Behind each moving blade of a rotary switch sits a spring that presses it onto two fixed knives.
- Force on the blade: 35 to 45 N, shared equally by its two arms, close to the knives' tips, which start 19 mm from the rotor's axis.
- Depth available: 1.2 mm between the blade's back and the pocket's side wall when the blade is on the knives.
- The blade is 10 mm wide; its arms sweep 23 degrees from the straight middle, towards the knives.
- Pocket: floor on the axis, cap 10.3 mm above it. The floor's key, 3.7 mm wide at its foot, 1.8 mm at its top and 1.25 mm high, must also locate the spring.
- 8,000 switchings, warm from the current, with no rust.
- Needed: 160,000 a year.

With only 1.2 mm of depth, a coil spring is out. A bowed leaf fits: its crown bears on the pocket wall and its two ends on the blade's arms. Hard 301 strip, 0.6 mm thick, is blanked and bowed in one tool.

The leaf follows the blade: 10 mm wide, arms swept 23 degrees, with a notch for the key. Its ends lie 18 mm each side of the middle, near the knives' tips. It is shown as fitted, with each half sloping 2 degrees and rising 0.6 mm; with its thickness that fills the depth.

Free, each half slopes 6 degrees, so fitting presses the crown down by 18 x (sin 6 - sin 2) = 1.25 mm. As a beam on its ends it then gives about 44 N. The stress at the notch, where 8.5 mm of width is left, is about 780 MPa, which hard strip can stand. The crown is bent to a radius of 8 mm.

The part in build123d (millimetres):

```python
"""Contact spring."""

from functools import cache
from math import cos, radians, sin
from build123d import *

TERMINAL_AT = 101
STRAP_AT = -33
BLADE_W = 10
BLADE_SWEEP = 90 - (TERMINAL_AT - STRAP_AT) / 2
LEAF_L = 36
LEAF_T = 0.6
LEAF_R = 8
LEAF_BEND = 4


def outline(points, mode=Mode.ADD):
    """Sketches a face through corners (x, y) or (x, y, radius)."""
    face = Face(Wire.make_polygon([p[:2] for p in points]))
    for x, y, r in (p for p in points if len(p) == 3):
        face = face.fillet_2d(r, face.vertices().sort_by_distance((x, y))[:1])
    add(face, mode=mode)


def swept_strip(tip):
    """Outline of a blade or leaf: a notch for the rotor's key, and two arms that point away from the axis and end in tip."""
    heel, crook = ((v * cos(radians(BLADE_SWEEP)) - aside) / sin(radians(BLADE_SWEEP)) for v, aside in ((0, -BLADE_W / 2), (BLADE_W, BLADE_W / 2)))
    half = [(1, 1.5), (2.15, 0), (heel, 0, 6), *tip, (crook, BLADE_W, 6)]
    return [*half, *((-x, *rest) for x, *rest in reversed(half))]


LEAF_OUTLINE = swept_strip([(LEAF_L / 2, (LEAF_L * sin(radians(BLADE_SWEEP)) + way * BLADE_W) / 2 / cos(radians(BLADE_SWEEP)), 1) for way in (-1, 1)])
LEAF_RISE = LEAF_L / 2 * sin(radians(LEAF_BEND / 2))


@cache
def make_leaf():
    """Bowed spring: its ends press the blade with about 22 N each, its crown bears on the rotor"""
    with BuildPart() as p:
        with BuildSketch(Plane.XZ):
            outline([(-LEAF_L / 2, 0), (0, LEAF_RISE, LEAF_R), (LEAF_L / 2, 0), (LEAF_L / 2, LEAF_T), (0, LEAF_RISE + LEAF_T, LEAF_R + LEAF_T), (-LEAF_L / 2, LEAF_T)])
        extrude(amount=-2 * BLADE_W)
        with BuildSketch():
            outline(LEAF_OUTLINE)
        extrude(amount=3, mode=Mode.INTERSECT)
    return p.part


result = make_leaf()
```
